This flat frame ties together the four motors of a palm-sized indoor quadcopter and carries everything else. Datum: centre of the underside, z up; "centre lines" are x and y.

- Motors at (±26.5, ±26.5): three M1.4 x 4 screws from below on a 6.6 mm circle, one hole outward, 1.6 mm of thread in the motor. A 2.2 mm collar and the shaft reach 1 mm below the seat. The 10.6 mm bell starts 2.1 mm above it. Three 0.7 mm leads leave inward and must stay below the blades.
- Four M2 screws on the centre lines, 18.03 mm out, with nuts 4 mm across flats on top. The two at x = 0 also draw the flat roof of the battery cradle against the underside.
- Guard legs on top, 24.5 mm out on the centre lines, each with a channel 4.8 (radial) x 4 mm. A 2.5 x 1 mm cable tie binds each; its head, 4.6 x 4.6 x 3.9 mm, sits outboard. Guard toes start 27.1 mm out.
- A USB plug, 8.5 x 10.6 mm, turned 45 degrees, rises at (0, 4.3) to z = 2; its socket, 2.5 x 7.5 mm, hangs down to z = 3.3 there.
- Board plugs hang down to z = 4.7 within 17 mm of the centre.
- Loads: 0.3 N thrust per motor; 20 N sideways at a leg.
- Storage at 55 °C; lowest mass; 100 a year.

Mass and 55 °C lead to thin ribs in PETG. At 100 a year I print it, flat side down, so the beads run along the struts. A strut is 1 mm wide, two beads, and 4.2 mm high, under the board's plugs.

Each motor sits in a cup held by two outer struts and two that cross inboard. The leads weave over one crossing strut and under the next. The cup's wall is open inward for them. Its floor is 2.4 mm, which leaves the screws exactly their 1.6 mm of thread, and a 3 mm hole clears the collar.

A node at each end of both centre lines takes a stack screw, with a nut seat 0.4 mm deep, and a key for the guard leg. The key is 2.2 x 3.6 mm, so 20 N shears it with 2.5 MPa, and the strap has 1.3 mm on each side. The strap passes through a slot and along a groove, so it stays above the flat underside.

Two rails brace the centre and arch to z = 2.4 mm over the USB plug.

CAD program (CadQuery, mm):

```python
"""Motor frame."""

import math
import cadquery as cq

motor_offset = 26.5  # each motor from both centre planes
board_pitch = 25.5  # whoop standard: 25.5 square, turned 45 degrees
stack_radius = board_pitch / math.sqrt(2)
node_radius = 24.5  # guard legs from the centre
battery_height = 6.8
battery_z = 2
cradle_roof = 2.9
grip_thickness = 0.5
tie_width = 2.5
tie_head = 4.6
tie_head_height = 3.9
tie_bar = 2.2  # the bars that a guard tie goes round
tie_slot, tie_groove, tie_room = 1.3, 1.4, 0.15
frame_z = battery_z + battery_height + grip_thickness + cradle_roof
frame_height = 4.2
rib, rib_blend = 1, 0.35
cup_radius, cup_floor, cup_chamfer = 6, 2.4, 0.4  # radius to the middle of the wall
diamond = 21.5  # corner of the centre square, where the outer struts start
cross_root = 14.3  # where the line of a crossing strut meets a centre plane
node_width, node_end = 6.6, node_radius + tie_bar / 2 + tie_slot
brace = [(26.3, 3.2), (24.2, 6.2)]
rail_x = 5.2  # two rails tie the centre square
ledge = 0.8  # the floor of a cup runs out beyond its crossing struts
key_width, key_height = 3.6, 1.6  # locates a guard leg
stack_hole, nut_sink, nut_play = 2.3, 0.4, 0.2  # for M2
motor_circle, motor_hole, motor_relief = 6.6, 1.6, 3  # 08xx motor standard: 3 x M1.4 on a 6.6 circle
guard_z = frame_z + frame_height
grommet_foot, grommet_squeeze = 3.2, 0.4  # its height under the board; the nuts squeeze each end by this, 12% in all
nut_flats, nut_height = 4, 1.6  # ISO 4032 M2
grommet_z = guard_z - nut_sink + nut_height - grommet_squeeze
board_z = grommet_z + grommet_foot
usb_place, usb_size = (3.05, 3.05), (2.5, 7.5, 4.9)  # upright USB Micro-B under the board, on the craft's centre line
usb_plug, usb_plug_gap, usb_room = (8.5, 10.6), 1.3, 0.4  # the largest plug body of the standard, its distance from the mouth, and the room round it


def cup_tangent(start, side):
    """Where a strut from start meets the wall of the cup at +X +Y; side 1 passes it on the left."""
    x, y = motor_offset - start[0], motor_offset - start[1]
    swing = math.asin(cup_radius / math.hypot(x, y))
    reach = math.hypot(x, y) * math.cos(swing)
    heading = math.atan2(y, x) + side * swing
    return (start[0] + reach * math.cos(heading), start[1] + reach * math.sin(heading))


def sharp_corners(face):
    """The corners of a face's openings that are sharper than 100 degrees."""
    corners = []
    for opening in face.innerWires():
        for corner in opening.Vertices():
            place = corner.Center()
            a, b = (
                edge.tangentAt(0) if (edge.positionAt(0) - place).Length < 0.001 else edge.tangentAt(1) * -1
                for edge in opening.Edges()
                if min((edge.positionAt(t) - place).Length for t in (0, 1)) < 0.001
            )
            if math.degrees(a.getAngle(b)) < 100:
                corners.append(corner)
    return corners


def along(start, end):
    """A workplane at start with its x axis towards end."""
    return cq.Workplane(cq.Plane((start[0], start[1], 0), (end[0] - start[0], end[1] - start[1], 0), (0, 0, 1)))


def strut(start, end):
    """A rib from start to end."""
    return along(start, end).box(math.dist(start, end), rib, frame_height, centered=(False, True, False))


def quarters(shape):
    """The shape at each quarter turn."""
    return [shape.rotate((0, 0, 0), (0, 0, 1), 90 * i) for i in range(4)]


swap = lambda p: (p[1], p[0])
outer_end, cross_end = cup_tangent((diamond, 0), -1), cup_tangent((cross_root, 0), 1)
slope = (cross_end[0] - cross_root) / cross_end[1]
crossing = cross_root / (1 - slope)
foot = (diamond - cross_root) / (1 + slope)


def cup_outline(radius):
    """A cup and the crossing struts that run into it, as one outline."""
    grow = lambda p: tuple(motor_offset + (c - motor_offset) * radius / cup_radius for c in p)
    far = motor_offset + radius / math.sqrt(2)
    return (
        cq.Workplane()
        .moveTo(*grow((crossing, crossing)))
        .lineTo(*grow(swap(cross_end)))
        .threePointArc((far, far), grow(cross_end))
        .close()
    )


# Struts, centre square, nodes, cup walls and rails
arm = (
    cq.Workplane()
    .moveTo(node_end, -node_width / 2)
    .lineTo(stack_radius, -node_width / 2)
    .threePointArc((stack_radius - node_width / 2, 0), (stack_radius, node_width / 2))
    .lineTo(node_end, node_width / 2)
    .close()
    .extrude(frame_height)
)
arm = arm.union(strut((diamond, 0), (0, diamond)))
arm = arm.union(cup_outline(cup_radius + rib / 2).extrude(frame_height))
for side in (tuple, swap):
    arm = arm.union(strut(side((diamond - foot, foot)), (crossing, crossing)))
    arm = arm.union(strut(side((diamond, 0)), side(outer_end)))
    a, b = map(side, brace)
    length = math.dist(a, b)
    arm = arm.union(along(a, b).center(length / 2, 0).slot2D(length + rib, rib).extrude(frame_height))
    gusset = [side((diamond, 0)), a, b]
    arm = arm.union(cq.Workplane().polyline(gusset).close().extrude(frame_height))

frame = cq.Workplane().rarray(2 * rail_x, 1, 2, 1).rect(rib, 2 * (diamond - rail_x)).extrude(frame_height)
for part in quarters(arm):
    frame = frame.union(part)
for pocket in quarters(cup_outline(cup_radius - rib / 2).extrude(frame_height)):
    frame = frame.cut(pocket)

corners = sharp_corners(frame.faces(">Z").val())
blends = [
    edge
    for edge in frame.edges("|Z").vals()
    if any(corner.isSame(vertex) for vertex in edge.Vertices() for corner in corners)
]
frame = frame.newObject(blends).fillet(rib_blend)

floor = cup_outline(cup_radius).extrude(cup_floor)
for end in (cross_end, swap(cross_end)):
    run = math.dist(end, (crossing, crossing))
    floor = floor.union(
        along(end, (crossing, crossing)).box(
            run - rib / 2, rib + 2 * ledge, cup_floor, centered=(False, True, False)
        )
    )
for part in quarters(floor):
    frame = frame.union(part)

# Keys for the guard's legs
key = (
    cq.Workplane(origin=(node_radius, 0, frame_height))
    .rect(tie_bar, key_width)
    .extrude(key_height)
)
for part in quarters(key):
    frame = frame.union(part)
frame = frame.faces(">Z").edges().chamfer(0.4)

# Stack screws, each with a seat for the nut that makes a stud of it
screw = cq.Workplane().circle(stack_hole / 2).extrude(frame_height)
nut = (
    cq.Workplane(origin=(0, 0, frame_height - nut_sink))
    .polygon(6, (nut_flats + nut_play) / math.cos(math.radians(30)))
    .extrude(nut_sink)
    .rotate((0, 0, 0), (0, 0, 1), 30)
)
for tool in quarters(screw.union(nut).translate((stack_radius, 0, 0))):
    frame = frame.cut(tool)

# A guard tie comes down through a slot and runs out along a groove to its head, which lies against the node's end
bar = tie_bar / 2
tie_way = (
    cq.Workplane("XZ")
    .polyline([
        (-bar - tie_slot, 0),
        (bar, 0),
        (bar, tie_groove),
        (0.6 - bar, tie_groove),
        (-bar, tie_groove + 0.6),
        (-bar, frame_height),
        (-bar - tie_slot, frame_height),
    ])
    .close()
    .extrude(tie_width / 2 + 0.25, both=True)
)
tie_way = tie_way.union(
    cq.Workplane(origin=(bar, 0, 0)).box(
        tie_head_height, tie_head + 2 * tie_room, frame_height, centered=(False, True, False)
    )
)
for tool in quarters(tie_way.translate((node_radius, 0, 0))):
    frame = frame.cut(tool)

# The rails arch over the body of a USB plug
plug = (
    cq.Workplane()
    .center(*usb_place)
    .rect(*(side + 2 * usb_room for side in usb_plug))
    .extrude(board_z - usb_size[2] - usb_plug_gap + usb_room - frame_z)
    .rotate((0, 0, 0), (0, 0, 1), 45)
)
frame = frame.cut(plug)

# Motor seats; the wall is chamfered away from the bell
bell = cq.Workplane(
    obj=cq.Solid.makeCone(
        cup_radius - rib / 2 - 0.1,
        cup_radius - rib / 2 + cup_chamfer,
        cup_chamfer + 0.1,
        cq.Vector(0, 0, frame_height - cup_chamfer - 0.1),
    )
)
holes = (
    cq.Workplane()
    .circle(motor_relief / 2)
    .extrude(cup_floor)
    .union(cq.Workplane().polarArray(motor_circle / 2, 0, 360, 3).circle(motor_hole / 2).extrude(cup_floor))
)
for seat in (bell, holes):
    seat = seat.rotate((0, 0, 0), (0, 0, 1), 45).translate((motor_offset, motor_offset, 0))
    for tool in quarters(seat):
        frame = frame.cut(tool)

result = frame
```
